Each of the four side arms of a cargo drone joins the frame through this piece. The datum is on the arm's axis at the mouth of the arm's fitting, at mid-height of a 60 mm tall frame: the side rail's flat face lies 63 mm inboard, the arm stands 22° off square to it, and flat plates, 3 mm thick above and 2 mm below, take M5 x 12 and M5 x 10 screws. The fitting is bonded on with epoxy, and has a 50.4 mm bore with a rubber disc 44 mm in, and two opposed M5 screws 16 mm from its mouth, 18.5° from upright, leaning one way or the other by corner. A rotor pushes with 300 N, up on the arm, 688 mm out; two 5.5 mm leads and one 3 mm lead must pass from a 28 x 40 mm port in the rail, 7.5 mm nearer the craft's middle, into the arm. It works outdoors, and 200 are needed a year.

The root moment is 300 N x 0.688 m = 206 N·m. I mill block and stub from one piece of 6061-T6, so that no joint weakens the stub's root.

The stub is 50 mm outside and 44 mm inside. At its screw holes the section modulus is about 3,670 mm³, giving 55 MPa before the holes' local peaks.

A 16 mm wall backs the stub. Behind it a bay opens toward the rail, so leads turn from the port straight into the bore. Five M5 threads in each face pass the moment to the plates as a couple: 206 / 0.06 = 3.4 kN, or about 0.7 kN a screw. The middle thread in each face lies over the bore. A 44 mm bore would leave 8 mm of metal there, but an M5 x 12 goes 9 mm in from the upper plate: its tip would stand 1 mm into the bore, where it can chafe the leads. In the wall I therefore narrow the bore to 40 mm. That leaves 10 mm, so the M5 x 12 stops 1 mm short of the bore, and the M5 x 10 from below, 8 mm in, stops 2 mm short. No screw needs a length of its own, the three leads still have ample room, and the block gains about 8 g. The 44 mm bore runs 4 mm into the wall, which keeps the step away from the stub's root.

The block is symmetric about its middle plane, and the stub is cross-drilled at both 18.5° angles. One piece, turned over, therefore fits all four corners. The bay's corners have a 7 mm radius for the cutter.

The part in OpenSCAD (millimetres):

```openscad
// Corner block. One with its stub, and symmetric about its middle plane, so one piece serves all four corners.

$fn = 96;
eps = 0.1;

PITCH = 0.8;  // of M5
LEAD_IN = 0.5;
SIDES = [1, -1];
FRAME_H = 60;
HALF_H = FRAME_H / 2;
BODY_X = 172;
CORNER = [[BODY_X, 164], [253, 189], [217, 278], [BODY_X, 284]];
CORNER_SCREWS = [[-9, -38], [-9, 38], [-72, -34.5], [-36, 56], [-8, 0]];  // along and across the arm
CORNER_WALL = 16;
CORNER_FILLET = 7;
CORNER_TAP = 12;
STUB_FILLET = 1;
CORNER_BAY = [[-CORNER_WALL, -39], [-56, -38], [-66, -26], [-100, -26], [-100, 46], [-CORNER_WALL, 46]];
TUBE_D = 50;
SIDE_ROOT = [235, 233.5];
SIDE_SWEEP = 22;
STUB_BORE = 44;
WALL_BORE = 40;  // narrower under the middle screws, so that their tips stay out of the leads' way
WALL_BORE_END = -4;
STUB_HOLE_D = 5.2;
SKEW = 18.5;
ROOT_SEAT = 44;
ROOT_SCREW_X = 16;

function frame_to_corner(p) =
    let (a = SIDE_SWEEP, d = p - SIDE_ROOT)
    [d.x * cos(a) + d.y * sin(a), d.y * cos(a) - d.x * sin(a)];

// Rounds the outer and the inner corners by r.
module rounded(r) {
    offset(r = r) offset(delta = -r)
        offset(r = -r) offset(delta = r)
            children();
}

module corner_outline() {
    p = [for (c = CORNER) frame_to_corner(c)];
    difference() {
        polygon([p[0], [0, p[1].y], [0, p[2].y], p[3]]);
        rounded(CORNER_FILLET) polygon(CORNER_BAY);
    }
}

// The stub along x, with a fillet at its root and a lead-in at its end.
module stub() {
    r = TUBE_D / 2;
    rotate([0, 90, 0])
        rotate_extrude()
            polygon(concat(
                [[0, -1], [r + STUB_FILLET, -1]],
                [for (i = [0:16])
                    let (a = 270 - i * 90 / 16)
                    [r + STUB_FILLET + STUB_FILLET * cos(a), STUB_FILLET + STUB_FILLET * sin(a)]],
                [[r, ROOT_SEAT - LEAD_IN], [r - LEAD_IN, ROOT_SEAT], [0, ROOT_SEAT]]
            ));
}

module bore(d, start) {
    translate([start, 0, 0])
        rotate([0, 90, 0])
            cylinder(d = d, h = ROOT_SEAT - start + eps);
}

// A tapped hole, down from z = 0.
module tapped_hole() {
    translate([0, 0, -CORNER_TAP])
        cylinder(d = 5, h = CORNER_TAP + eps);
    translate([0, 0, -CORNER_TAP - 3])
        cylinder(d = 5 - PITCH, h = CORNER_TAP + 3);
}

difference() {
    union() {
        linear_extrude(height = FRAME_H, center = true) corner_outline();
        stub();
    }

    bore(WALL_BORE, -CORNER_WALL - eps);
    bore(STUB_BORE, WALL_BORE_END);

    // drilled for either side
    for (s = SIDES)
        translate([ROOT_SCREW_X, 0, 0])
            rotate([s * SKEW, 0, 0])
                cylinder(d = STUB_HOLE_D, h = TUBE_D + 2, center = true);

    for (s = SIDES, p = CORNER_SCREWS)
        translate([p.x, p.y, s * HALF_H])
            rotate([s > 0 ? 0 : 180, 0, 0])
                tapped_hole();
}
```
